- Couples a tow bar to the fork on a rail cart's end; pushed in and pulled out by hand.
- The fork has two cheeks, each 15 mm thick, 50 mm apart, with 46 mm holes in line. The pin lies level, across the track.
- On the outside of each cheek stand two ribs, one above the hole and one below, with 62 mm clear between them.
- The bar's eye is 45 mm thick and bored 46 mm.
- Pull: up to 10 kN, along the track.
- It must not work out while towing. A standard 6.3 mm split pin secures it.
- Workshop air, greasy hands, no care taken.
- 240 a year.

The eye's bore decides the diameter, not the pull. At 45 mm the pin has 1 mm of play in all three holes, so it goes in by hand. With 10 kN at mid-span between cheeks 65 mm apart at their centres, it bends with 163 N m, which is 18 MPa.

It is turned in one piece from C45. A head 60 across and 10 thick stops it at one cheek and gives fingers a grip. Centred between the ribs, it has 1 mm of room on each side, too little for fingers. To pull the pin out, first push its tip, which stands 34 mm out of the far cheek; that brings the head out to where a hand gets behind it.

The fork is 80 wide. The split pin's hole lies 94 mm from the head, so about 11 mm stays free between it and the far cheek. The shank ends 20 mm further on, at 114. Chamfers of 2 mm at the tip help it find the holes. The hole is drilled in a jig, and 10 µm of zinc protects the surface where paint would rub off.

The part in FreeCAD (millimetres):

```python
"""Clevis pin. The head stands on z = 0, the shank points to -z."""

import math
import FreeCAD as App
import Part
from FreeCAD import Vector

PIN_D, PIN_L, PIN_HEAD_D, PIN_HEAD_T, PIN_CHAMFER, PIN_HOLE, PIN_HOLE_AT, PIN_CENTRE = 45, 114, 60, 10, 2, 6.3, 94, 6

head = Part.makeCylinder(PIN_HEAD_D / 2, PIN_HEAD_T)
shank = Part.makeCylinder(PIN_D / 2, PIN_L, Vector(0, 0, -PIN_L))
pin = head.fuse(shank).removeSplitter()

ends = [e for e in pin.Edges
        if abs(e.CenterOfMass.z + PIN_L) < 1e-4 or abs(e.CenterOfMass.z - PIN_HEAD_T) < 1e-4]
pin = pin.makeChamfer(PIN_CHAMFER, ends)

# centre hole
centre = Part.makeCone(PIN_CENTRE * math.tan(math.radians(30)), 0, PIN_CENTRE, Vector(0, 0, -PIN_L))
pin = pin.cut(centre)

hole = Part.makeCylinder(PIN_HOLE / 2, PIN_HEAD_D, Vector(-PIN_HEAD_D / 2, 0, -PIN_HOLE_AT), Vector(1, 0, 0))
pin = pin.cut(hole)

result = pin
Part.show(result)
```
